A drone's satellite receiver and compass need open sky and distance from motors and power leads. This part holds them above the tail, as the lower half of a closed pod.

Datum: midpoint between the two M3 screws that come up through the roof, 22 mm apart, at the height of the body's seam. Dimensions in mm.

- Receiver: 50 across, 32 g, level, centred 56 aft and 99 up, with ears for screws 60 apart.
- A cover closes the pod at the same height. Its rim is an oval 160 long and 90 wide, centred on the receiver. Its four screws come from below at (±18, 112 aft) and (±28, 12 aft).
- One 3 mm lead comes up through an 11 mm hole in the roof, 2 aft. Water must not follow it down.
- The roof's lid ends 15 ahead of the datum, so the foot must stay behind it.
- Landing shock 13 g; rain; −10 to 45 °C.
- 150 a year.

The receiver sits well aft of its footing, so the mast leans back as it rises and widens into a shallow tray. Made as one PA12 print, it needs no joint between the two, and nylon disturbs neither antenna nor compass.

The foot is shaped to the roof with 0.1 mm for sealant, and ends 11 mm ahead of the screws, clear of the lid. It is solid there, so the two threaded inserts sit in full material. Higher up the mast is hollow, and the tray's wall is 1.4 mm.

An 11 mm bore continues the roof's hole and takes a soft seal round the lead. Just above the seal a 3 mm drain leads aft, so water that gets into the pod runs out before it reaches the body.

The tray is 11 mm deep outside. Bosses in it carry the receiver's two screws in 2.3 mm pilot holes, and the cover's four screws are sunk from below.

The part in FreeCAD (millimetres):

```python
"""Tail mast. The datum lies at (0, -314, 0); y points ahead and z up from the seam."""

import math

import FreeCAD as App
import Part
from FreeCAD import Vector

ROTOR_XY = 405
FRONT_SWEEP = 42
GLUE = 0.1
SEAL_L = 6
M3_CLEAR = 3.4
PILOT = 2.3
DRAIN = 3
CROWN, BELLY, ROUNDNESS = 10, 82, 36  # fullness above and below the seam
BODY_RIBS = [  # each rib runs from the nose edge to the flank
    ((0, 153), (0, -334)), ((9, 153.2), (33, -330)), ((18, 153.8), (64, -315)), ((27, 154.7), (88, -286)), ((36, 156), (103, -243)),
    ((45, 157.6), (113, -189)), ((55, 159.8), (124, -129)), ((66, 162.8), (134, -66)), ((79, 166.8), (144, -3)), ((94, 172.9), (154, 56)),
    ((112, 181.8), (166, 106)), ((134, 194.5), (183, 147)), ((159, 211.4), (204, 181)), ((185, 231), (226, 211))]
ARM_RIBS = [  # distance from the rotor axis, half width
    (232, 17.7), (199, 17), (166, 16.7), (135, 16.7), (107, 16.7), (83, 16.7), (63, 16.8), (48, 17.4), (37, 20), (29, 23.5), (23, 26), (14, 27), (0, 27)]
RIB_POINTS = 36
MAST_RIBS = [(2, -318, 21, 14), (28, -321, 20, 18), (52, -337, 14, 25), (74, -354, 13, 35), (90, -362, 17, 44)]  # height, middle y, half width, half chord
MAST_SCREWS = (11, -314)
MAST_INSERT = 27
MAST_HOLE = (-316, 11)
MAST_SEAL_Z = 27
TAIL = (90, 160)
TAIL_Y = -370
TAIL_Z = 99
TAIL_DROP = 11
TAIL_WALL = 1.4
BUMP_AT = (18, -426)
TAIL_SCREWS = [BUMP_AT, (28, -326)]
GNSS_EARS = 30
UP = Vector(0, 0, 1)
ASTERN = Vector(0, -1, 0)


def both(*points):
    """Each point on the left and on the right."""
    return [(side * x, *rest) for x, *rest in points for side in (-1, 1)]


def ring(diameter, count=4, start=45):
    turns = [math.radians(start + 360 * k / count) for k in range(count)]
    return [(diameter / 2 * math.cos(t), diameter / 2 * math.sin(t)) for t in turns]


def spline(points, periodic=False):
    """A curve through the points, with evenly spaced parameters."""
    curve = Part.BSplineCurve()
    count = len(points) + (1 if periodic else 0)
    curve.interpolate(Points=points, PeriodicFlag=periodic, Parameters=[float(k) for k in range(count)])
    return curve


def oval(y, z, a, b, power=2.0):
    """An ellipse, or with a higher power a fuller oval."""
    points = []
    for c, s in ring(2, 24, 0):
        r = (abs(c) ** power + abs(s) ** power) ** (1 / power)
        points.append(Vector(-b * s / r, y + a * c / r, z))
    return Part.Wire([spline(points, True).toShape()])


def ease(t):
    t = min(max(t, 0), 1)
    return t * t * (3 - 2 * t)


def seam_edges(steps):
    """The nose edge and the flank of the seam as points x + iy, from the left rotor to the right one."""
    sweep = math.radians(FRONT_SWEEP)
    rotor, way = complex(ROTOR_XY, ROTOR_XY), complex(math.cos(sweep), math.sin(sweep))
    edges = []
    for end, side in ((0, 1), (1, -1)):
        half = [complex(*rib[end]) for rib in BODY_RIBS] + [rotor + way * complex(-run, side * width) for run, width in ARM_RIBS]
        points = [Vector(-p.real, p.imag, 0) for p in half[:0:-1]] + [Vector(p.real, p.imag, 0) for p in half]
        curve = spline(points)
        spots = [curve.value(k / steps) for k in range(steps * (len(points) - 1) + 1)]
        edges.append([complex(v.x, v.y) for v in spots])
    return edges


def swell(p, side, seam):
    """Height of the skin over the seam at p. It grows with the mean distance to the seam, so that round arms flow into the full body."""
    rays = [q - p for q in seam]
    total = 0
    for a, b in zip(rays, rays[1:] + rays[:1]):
        turn = b / a
        total += math.tan(math.atan2(turn.imag, turn.real) / 2) * (1 / abs(a) + 1 / abs(b))
    inside = 2 / total
    body = (CROWN if side > 0 else BELLY) * ease((inside - 4) / 42) * ease((300 - abs(p.real)) / 160)
    return side * (math.sqrt(ROUNDNESS * inside + 1) - 1 + body)


def ribs(side):
    nose, flank = seam_edges(6)
    seam = flank + nose[::-1]
    rows = []
    for a, b in list(zip(*seam_edges(2)))[4:-4]:
        spots = [a + (b - a) * (1 - math.cos(math.pi * k / RIB_POINTS)) / 2 for k in range(RIB_POINTS + 1)]
        rows.append([Vector(p.real, p.imag, swell(p, side, seam) if 0 < k < RIB_POINTS else 0) for k, p in enumerate(spots)])
    return rows


def skin(side, depth=0.0):
    """The solid between the seam and the upper (1) or lower (-1) skin, depth under its outside."""
    rows, curves = ribs(side), []
    for i, row in enumerate(rows):
        before, after = rows[max(i - 1, 0)], rows[min(i + 1, len(rows) - 1)]
        inward = [(after[k] - before[k]).cross(row[min(k + 1, RIB_POINTS)] - row[max(k - 1, 0)]).normalize() * side for k in range(len(row))]
        if i in (0, len(rows) - 1):
            square = (row[-1] - row[0]).cross(UP).normalize()
            inward = [v - square * v.dot(square) for v in inward]
        points = [p + v * depth for p, v in zip(row, inward)]
        points[0].z = points[-1].z = 0.0
        curves.append(Part.Wire([spline(points).toShape()]))
    surface = Part.makeLoft(curves, False, False, False, 8).Faces[0]
    edges = sorted(surface.Edges, key=lambda e: e.Length)
    chords = [Part.makeLine(e.Vertexes[0].Point, e.Vertexes[-1].Point) for e in edges[:2]]
    floor = Part.Face(Part.Wire([edges[2], chords[0], edges[3], chords[1]]))
    ends = [Part.Face(Part.Wire([e, c])) for e, c in zip(edges, chords)]
    shell = Part.makeCompound([surface, floor, *ends])
    shell.sewShape()
    return Part.Solid(shell.Shells[0])


def tail_dome(height, wall=0.0):
    """The upper (height above 0) or lower half of the tail pod."""
    sections, roll = [], min(1.4 * abs(height), 28)
    for turn in (0, 15, 30, 45, 60, 72, 82):
        c, s = math.cos(math.radians(turn)), math.sin(math.radians(turn))
        inset = roll - (roll - wall) * c
        z = TAIL_Z + (height - math.copysign(wall, height)) * s
        sections.append(oval(TAIL_Y, z, TAIL[1] / 2 - inset, TAIL[0] / 2 - inset, 2.75))
    return Part.makeLoft(sections, True, False, False, 8)


def mast_loft(rows, wall=0.0):
    sections = [oval(y, z, chord - 1.5 * wall, half - wall, 2.3) for z, y, half, chord in rows]
    return Part.makeLoft(sections, True, False, False, 8)


part = tail_dome(-TAIL_DROP).fuse(mast_loft(MAST_RIBS).cut(skin(1, -GLUE)))
part = part.cut(tail_dome(-TAIL_DROP, TAIL_WALL))
part = part.cut(mast_loft([(37, -326, 17, 19), *MAST_RIBS[2:4], (93, *MAST_RIBS[4][1:])], TAIL_WALL + 0.4))

bosses = [Part.makeCylinder(4.6, TAIL_DROP - 1, Vector(x, y, TAIL_Z - TAIL_DROP + 1))
          for x, y in both((GNSS_EARS, TAIL_Y), *TAIL_SCREWS)]
part = part.multiFuse(bosses).removeSplitter()

for x, y in both((GNSS_EARS, TAIL_Y)):
    part = part.cut(Part.makeCylinder(PILOT / 2, 8.5, Vector(x, y, TAIL_Z - 8.5)))
for x, y in both(*TAIL_SCREWS):
    z = TAIL_Z - TAIL_DROP + 1
    part = part.cut(Part.makeCylinder(M3_CLEAR / 2, TAIL_DROP, Vector(x, y, z)))
    part = part.cut(Part.makeCylinder(3.2, 2 * TAIL_DROP - 4, Vector(x, y, z - TAIL_DROP)))
for x, y in both(MAST_SCREWS):
    part = part.cut(Part.makeCylinder(2, 12 + 7, Vector(x, y, MAST_INSERT - 12)))
part = part.cut(Part.makeCylinder(MAST_HOLE[1] / 2, 40, Vector(0, MAST_HOLE[0], 0)))
part = part.cut(Part.makeCylinder(DRAIN / 2, 40, Vector(0, MAST_HOLE[0], MAST_SEAL_Z + SEAL_L + DRAIN / 2), ASTERN))

result = part
Part.show(result)
```
